A robot's hull is a box of 3 mm steel plate with a screwed lid, and the lid also carries 80 kg of instruments. This part runs along the top of one side wall and takes the lid's screws.

- It lies against the wall's inner face, level with the wall's top edge.
- It fills the 833 mm between a corner post at the rear and the bow plate at the front.
- Four M6 screws enter from above, 8 mm from the wall, at 201, 407, 613 and 824 mm from the post.
- Each screw pulls down on a steel spacer 12 mm across; a foam seal lies around the spacers.
- The screws reach 8 mm below the wall's top edge.
- Each screw may be tightened to 9 kN.
- The lid comes off for every battery service, so the threads must last.
- The hull is welded and powder-coated.
- Yearly need: 400.

The wall is too thin to hold a thread, so the screws need solid metal behind the seal.

Bright flat bar of S235, 16 x 8 mm, does this with one saw cut at each end, and it welds to the wall. The 16 mm width carries the 12 mm spacers with 2 mm to spare on each side and gives the foam a flat seat. The 8 mm depth is all thread, but the last two pitches at the screw's tip, 2 mm, may be incomplete. Over the other 6 mm the thread fills seven eighths of the cylinder: 9 kN over 0.875 x π x 6 x 6 = 99 mm² is 91 MPa in shear, and S235 yields at about 136 MPa. The screw's tip ends flush with the underside.

The four holes go right through, so chips and coating can be cleared. They are drilled and tapped after welding, because the heat would pull a long thin bar, and its hole pitch, out of line with the lid.

CAD program (CadQuery, mm):

```python
"""Rim rail. x runs forward, with the post's face at -407; y = 0 is the middle of the bar's width and z = 0 its top."""

import cadquery as cq

HULL_REAR = -423
HULL_FRONT = 429
WALL = 3
BAR = 16
RAIL_T = 8
LID_SCREW_X = (-417, -206, 0, 206, 417)

low = (HULL_REAR + BAR, -BAR / 2, -RAIL_T)
high = (HULL_FRONT - WALL, BAR / 2, 0)

result = (
    cq.Workplane("XY")
    .box(*(b - a for a, b in zip(low, high)), centered=False)
    .translate(low)
    .cut(
        cq.Workplane("XY")
        .pushPoints([(x, 0) for x in LID_SCREW_X[1:]])
        .circle(6 / 2)
        .extrude(-RAIL_T)
    )
)
```
